The drive of an underwater gripper needs a dry housing that also carries the gripper. Datum: the housing's front face, depths toward the rear.

- Front: the gripper's head has a shoulder, a 28.7 mm pilot 9 mm long, then a 27.5 mm spigot with two O-rings, to 25 mm depth. Three M3 countersunk screws, 5 mm deep at 200°, 270° and 340°, lock it at the right angle.
- Rear: a screwed cap with an M30 x 1 thread 9 mm long, then the same sealed spigot. Its shoulder is 185 mm behind the front face.
- Inside: a bearing carrier of 26.6 mm diameter reaches 92 mm deep, followed by a 24 mm motor 62 mm long.
- Outside: two clamps for 33 mm diameter, 101 and 151 mm deep.
- Load: 30 N across the axis, 76 mm ahead of the front face.
- 100 m depth, fresh and sea water. 50 a year.

The clamps ask for 33 mm outside and the motor for a little over 24 mm inside, so drawn aluminium tube with a 27 mm bore fits both. Only its ends need turning. Hard anodising protects it.

Both ends are bored to 27.6 mm as seats for the O-rings. In front this bore runs on to 94 mm, which gives the bearing carrier 0.5 mm of room all round. Behind, it stops at 26 mm. A short taper leads the O-rings into each seat.

The thinnest wall, 1.4 mm, is at the relief behind the rear thread. It lies outside the seals, where water stands on both sides, so it carries no pressure. Where pressure acts, the wall is at least 2.7 mm, and 1 MPa gives 33 / (2 x 2.7) = 6 MPa.

The 30 N load bends the tube most at the front clamp: 30 x 177 = 5.3 N m, or 3 MPa. The three screw holes are countersunk, but the heads are flat and the tube is round: two sides of each head stand 0.3 mm outside the tube. That does no harm, as the clamps go on from the rear. Sinking the heads fully would take 2 mm of the 2.1 mm wall there.

CAD program (build123d, mm):

```python
"""Claw tube."""

import math
from build123d import *

CLEARANCE = {2: 2.4, 3: 3.4, 4: 4.5, 5: 5.5, 6: 6.6}  # ISO 273, medium
SINK_D = 6.8
TUBE_WALL = 4
PLUG_SCREW_Z = 5
CLAW_D = 33
CLAW_BORE = 27
CLAW_L = 185
CLAW_THREAD = 30
CLAW_THREAD_L = 9
RELIEF_W = 2.5
CLAW_SEAT_D = 27.6
CLAW_PLUG_L = 25
HEAD_MOUTH_STEP = 0.6  # the tube's front mouth is wider than its seat
SEAT_DEPTHS = 94, CLAW_PLUG_L + 1  # of the tube: in front it is bored on past the bearing carrier
HEAD_SCREW_ANGLES = (200, 270, 340)
TUBE_EDGE = 0.3


def polar(radius, angle):
    return radius * math.cos(math.radians(angle)), radius * math.sin(math.radians(angle))


def facing(at, z, x=None):
    """A place whose z axis, the way a screw's head looks, is z."""
    return Plane(origin=at, z_dir=z, x_dir=x).location


def radial(radius, angle, z):
    return facing((*polar(radius, angle), z), (*polar(1, angle), 0), (0, 0, 1))


def half_section(outline):
    """The (r, z) outline of a round piece; a point (r, z, radius) is reached by an arc, which turns left if radius is negative."""
    with BuildSketch(Plane.XZ) as section:
        with BuildLine():
            for a, b in zip(outline, outline[1:] + outline[:1]):
                RadiusArc(a[:2], b[:2], b[2]) if len(b) == 3 else Line(a[:2], b[:2])
        make_face()
    return section.sketch


HEAD_SEAT_D = CLAW_SEAT_D + 2 * HEAD_MOUTH_STEP


def claw_mouth_outlines():
    """The ends of the claw's tube, each from its face at z = 0 inward. In front: pilot, lead-in, seat. Behind: thread, relief, lead-in, seat."""
    pilot, major, r, relief = HEAD_SEAT_D / 2, CLAW_THREAD / 2, CLAW_SEAT_D / 2, -CLAW_THREAD_L - RELIEF_W
    mouths = ([(pilot + TUBE_EDGE, 0), (pilot, -TUBE_EDGE), (pilot, relief)],
              [(major + TUBE_EDGE, 0), (major, -TUBE_EDGE), (major, -CLAW_THREAD_L), (major + 0.1, -CLAW_THREAD_L), (major + 0.1, relief), (r + 0.5, relief)])
    return [[*mouth, (r, relief - 1.5), (r, -depth), (CLAW_BORE / 2, -depth - 1)] for mouth, depth in zip(mouths, SEAT_DEPTHS)]


front, rear = ([(CLAW_D / 2, -TUBE_EDGE), (CLAW_D / 2 - TUBE_EDGE, 0), *mouth] for mouth in claw_mouth_outlines())
with BuildPart() as tube:
    revolve(half_section(front + [(r, -CLAW_L - z) for r, z in reversed(rear)]), Axis.Z)
    with Locations([radial(CLAW_D / 2, a, -PLUG_SCREW_Z) for a in HEAD_SCREW_ANGLES]):
        CounterSinkHole(CLEARANCE[3] / 2, SINK_D / 2, TUBE_WALL, 90)

result = tube.part
```
